A truck pump's shaft seal sits deep in the mounting flange, and leaked oil behind it tries to push it out. This part holds the seal in place. Depths are from the mounting face.

- Flange bore: 72 mm, down to a shoulder at 24 mm depth. Beyond the shoulder, a short taper leads from 53.6 mm to the seal's 52 mm seat.
- Shaft seal: 52 mm outside, 8 mm long, with its outer face at 28 mm.
- Shaft: 32 mm, turning at up to 2,200 rpm. It must not be touched.
- In front, a spacer tube of 61 mm bore fills the flange bore out to a circlip. It will be cut to suit.
- Pressure behind the seal: up to 5 bar.
- It must come out by hand when the seal is changed.
- The front side may meet damp and salt.
- One per pump, 3,000 a year.

The spacer's 61 mm bore is wider than the 52 mm seal, so the spacer can't hold the seal directly. A stepped ring bridges the two.

Its flange, 71.9 mm across and 4 mm thick, lies on the shoulder at 24 mm, where the spacer keeps it. A 51.6 mm spigot reaches 4 mm further, to the seal's face at 28 mm. It has 0.2 mm of room all round in the seat, so the ring lifts out once the spacer is gone.

At 5 bar the seal pushes with 0.5 × π/4 × (52² − 32²) = 660 N. Taken as a twisted ring with a lever of 7.5 mm, the flange alone sees 6 × 660 × 7.5 / (2π × 4² × 20 × ln(71.9/40)) = 25 MPa. Free-cutting steel 11SMnPb30 carries that easily. It is turned from bar and zinc-plated against the damp.

The 40 mm bore clears the shaft by 4 mm all round and still leaves a broad face against the seal.

CAD program (CadQuery, mm):

```python
"""Seal retainer. Z = 0 is its front face, 20 mm deep from the mounting face; Z points into the pump."""

import cadquery as cq

EDGE = 0.5
FIT = 0.1
MOUTH_D = 72
MOUTH_Z = 24
SPACER_Z = 1
SPACER_L = 19
RETAINER_L = 8
RETAINER_BORE = 40
SEAL_D = 52


flange = MOUTH_Z - SPACER_Z - SPACER_L
retainer = (
    cq.Workplane("XY")
    .circle((MOUTH_D - FIT) / 2)
    .extrude(flange)
    .edges("%CIRCLE")
    .chamfer(EDGE)
    .faces(">Z")
    .workplane()
    .circle((SEAL_D - 4 * FIT) / 2)
    .extrude(RETAINER_L - flange)
    .faces(">Z")
    .edges()
    .chamfer(EDGE)
    .faces(">Z")
    .workplane()
    .hole(RETAINER_BORE)
    .faces("<Z")
    .edges(cq.selectors.RadiusNthSelector(0))
    .chamfer(EDGE)
)

result = retainer
```
